The upper of two frame plates 70 mm apart in a six-rotor drone carries arms on rays at 30°, then every 60°, each lifting 122 N at radius 880, inside a hull ±295 by ±324. From the centre, it takes M4 on each ray at radii 100 and 203, and at 292 and 304, 23.25 either side; M4 posts at (±188, −88), (±188, 128) and (±135, ±233.8); M3 for leg drives at (±178, ±20), (±284, ±20), for braces at (±166.4, ±25.5), (±97.6, ±46.5), and for a mast at (±13, −271), (0, −253). Rib screws of 2.9 lie 6.75 clockwise of each ray at 216 and 282, and on 90° and 270° at 118.5 and 184.5, where the other rays have M3 at 115.5 and 187.5; two 35 × 14 sockets, screws 46 apart, lie along 60° and 120° at radius 162; 80 a year.

The two plates work as the chords of a deep beam, so this one is mostly pulled and pushed in its own plane and can be thin: 1.5 mm 7075 sheet, laser cut and anodised. It has no bends, so the hard temper is no trouble.

At the outer spacer an arm brings 122 N × 677 mm = 83 N m. Over 71.5 mm between plate middles that is 1.16 kN. A spoke 30 mm wide, less its 4.5 mm hole, has 38 mm² and sees 30 MPa.

Metal stays only where something pulls or bolts on: a spoke to each arm, seats for the leg drives, an 8 mm rim, and 22 mm strips between. The strips widen to 30 mm round the battery sockets, and pads of 9 mm radius carry the four posts that stand at the spokes' edges. An eye of 164 mm saves mass in the middle, where nothing bolts on. Window corners are rounded to 6 mm where their sides leave room, so that few sharp notches can start a crack.

CAD program (build123d, mm):

```python
"""Upper plate."""

import functools
import math
from build123d import *

def sin(a):
    return math.sin(math.radians(a))


def cos(a):
    return math.cos(math.radians(a))


def polar(r, a, side=0):
    """The point r out along the direction a."""
    return (r * cos(a) - side * sin(a), r * sin(a) + side * cos(a))


CLEAR = {3: 3.4, 4: 4.5, 5: 5.5}  # clearance holes, ISO 273 medium
ARM_ANGLES = [270, 330, 30, 90, 150, 210]
LEG_ANGLES = [0, 180]
STRIP_ANGLES = [300, 60, 120, 240]
BODY_R, END_HALF, FACET_HALF = 324, 112, 30
BODY_OUTLINE = [polar(BODY_R, a, s * (END_HALF if a in (90, 270) else FACET_HALF)) for a in ARM_ANGLES for s in (-1, 1)]
PLATE_T = 1.5
PLATE_INSET, PLATE_RIM, PLATE_HUB_R, SPOKE_W, STRIP_W, WINDOW_R = 5, 8, 112, 30, 22, 6
FORK_WINDOW, FORK_WINDOW_X = (18, 30), -34
UPPER_EYE_R = 82
SPACER_RS = (100, 203)
POST_R = 270
PAYLOAD_ANGLES = [a for a in ARM_ANGLES if a not in (90, 270)]
HOOD_POSTS, POST_PAD_R = [(s * 188, y) for y in (-88, 128) for s in (1, -1)], 9  # a finger passes round each knob, and the hood fits one way only
SHELL_POSTS = [polar(POST_R, a) for a in STRIP_ANGLES]
RIB_T = 1.5
RIB_BAR = 7
RIB_SPAN = 72
RIB_SCREW_AT = (33, 7.5)
ARM_RIB_RS, LEG_RIB, LEG_RIB_TURN, LEG_STRIP_W = (151.5, 249), (132, 36), 17, 22
PAYLOAD_RIB_AT = [(ARM_RIB_RS[0], a) for a in PAYLOAD_ANGLES]
RIBS = [Location((*polar(r, a), 0), a) for a in ARM_ANGLES for r in ARM_RIB_RS if (r, a) not in PAYLOAD_RIB_AT]
LEG_RIBS = [Location((*polar(LEG_RIB[0], a, s * LEG_RIB[1]), 0), a - s * LEG_RIB_TURN + 180 * (s < 0)) for a in LEG_ANGLES for s in (1, -1)]
RIB_SCREWS = [tuple((rib * Pos(s * RIB_SCREW_AT[0], RIB_T / 2 - RIB_SCREW_AT[1])).position)[:2] for rib in RIBS for s in (1, -1)]
LANDING_RIBS = LEG_RIBS + [Location((*polar(r, a), 0), a) for r, a in PAYLOAD_RIB_AT]
LANDING_RIB_SCREWS = [tuple((rib * Pos(s * RIB_SPAN / 2, 0)).position)[:2] for rib in LANDING_RIBS for s in (1, -1)]
FOLD_R = 335
FORK_W = 54
FORK_GAP = 39
FORK_BACK = -49
FORK_SCREWS = [(x, s * (FORK_W + FORK_GAP) / 4) for x in (-43, -31) for s in (1, -1)]
LEG_R = 240
BLOCK_T = 8
BLOCK_XS = (-62, 44)
BLOCK_SCREW_Y = 20
LEG_WAY = (LEG_R - 57, LEG_R + 39, FORK_W + 1)  # the opening for the retract: from, to, width
UPPER_LEG_WAY = 24  # the upper plate keeps wide strips, which a landing compresses
SOCKET_R, SOCKET, SOCKET_PITCH, SOCKET_PAD_R = 162, (35, 14, 16), 46, 29  # QS8 panel socket
MAST_Y = -265
MAST_FEET = [(13, -6), (-13, -6), (0, 12)]  # unevenly spaced, so the compass fits one way only and can't turn; its screws are not magnetic
MASTS = [(x, MAST_Y + y) for x, y in MAST_FEET]


def rounded_inside(sketch, radius):
    """The sketch with each of its corners rounded where the sides leave room."""
    corners = [v for v in sketch.vertices() if all(e.length > 1.6 * radius for e in sketch.edges() if any(v.is_same(w) for w in e.vertices()))]
    fillet(corners, radius)


@functools.cache
def plate_web():
    """What both centre plates share: a rim, a hub, a spoke to each arm, two to each leg, and strips between them."""
    with BuildSketch() as edge:
        Polygon(*BODY_OUTLINE, align=None)
        offset(amount=-PLATE_INSET, kind=Kind.INTERSECTION)
        fillet(edge.vertices(), WINDOW_R)
    with BuildSketch() as windows:
        Polygon(*BODY_OUTLINE, align=None)
        offset(amount=-PLATE_INSET - PLATE_RIM, kind=Kind.INTERSECTION)
        Circle(PLATE_HUB_R, mode=Mode.SUBTRACT)
        pad, half = FOLD_R + FORK_BACK - WINDOW_R, FORK_W / 2 + 3
        for a in ARM_ANGLES:
            spoke = [(0, SPOKE_W / 2), (pad - FORK_W, SPOKE_W / 2), (pad, half), (BODY_R, half)]
            Polygon(*[polar(r, a, -s) for r, s in spoke], *[polar(r, a, s) for r, s in spoke[::-1]], align=None, mode=Mode.SUBTRACT)
        for a in STRIP_ANGLES:
            Rectangle(2 * BODY_R, STRIP_W, rotation=a, align=(Align.MIN, Align.CENTER), mode=Mode.SUBTRACT)
        for a in LEG_ANGLES:
            seat = [(LEG_R + BLOCK_XS[0] - BLOCK_T, BLOCK_SCREW_Y), (LEG_RIB[0] + RIB_SPAN / 3, half + 7), (BODY_R, half + 7)]
            Polygon(*[polar(r, a, -s) for r, s in seat], *[polar(r, a, s) for r, s in seat[::-1]], align=None, mode=Mode.SUBTRACT)
        with Locations(LEG_RIBS):
            Rectangle(RIB_SPAN + 3 * RIB_BAR, LEG_STRIP_W, mode=Mode.SUBTRACT)
        rounded_inside(windows, WINDOW_R)
    with BuildSketch() as web:
        add(edge.sketch)
        add(windows.sketch, mode=Mode.SUBTRACT)
        with PolarLocations((LEG_WAY[0] + LEG_WAY[1]) / 2, len(LEG_ANGLES)):
            RectangleRounded(LEG_WAY[1] - LEG_WAY[0], UPPER_LEG_WAY, WINDOW_R, mode=Mode.SUBTRACT)
        with PolarLocations(FOLD_R + FORK_WINDOW_X, len(ARM_ANGLES), ARM_ANGLES[0]):
            RectangleRounded(*FORK_WINDOW, WINDOW_R, mode=Mode.SUBTRACT)
        with Locations([polar(FOLD_R + x, a, y) for a in ARM_ANGLES for x, y in FORK_SCREWS] + [polar(r, a) for a in ARM_ANGLES for r in SPACER_RS]):
            Circle(CLEAR[4] / 2, mode=Mode.SUBTRACT)
        with Locations([polar(LEG_R + x, a, s * BLOCK_SCREW_Y) for a in LEG_ANGLES for x in BLOCK_XS for s in (1, -1)]):
            Circle(CLEAR[3] / 2, mode=Mode.SUBTRACT)
    return web.sketch


SOCKET_SPOTS = [Location((*polar(SOCKET_R, a), 0), a) for a in STRIP_ANGLES[1:3]]

with BuildPart() as plate:
    with BuildSketch():
        add(plate_web())
        with Locations(SOCKET_SPOTS):
            RectangleRounded(2 * SOCKET_PAD_R, STRIP_W + 8, 3)
            RectangleRounded(SOCKET[0] + 0.6, SOCKET[1] + 0.6, 1, mode=Mode.SUBTRACT)
            with GridLocations(SOCKET_PITCH, 0, 2, 1):
                Circle(CLEAR[3] / 2, mode=Mode.SUBTRACT)
        Circle(UPPER_EYE_R, mode=Mode.SUBTRACT)
        with Locations(HOOD_POSTS):
            Circle(POST_PAD_R)
        with Locations(HOOD_POSTS + SHELL_POSTS):
            Circle(CLEAR[4] / 2, mode=Mode.SUBTRACT)
        with Locations(RIB_SCREWS + LANDING_RIB_SCREWS + MASTS):
            Circle(CLEAR[3] / 2, mode=Mode.SUBTRACT)
    extrude(amount=PLATE_T)

result = plate.part
```
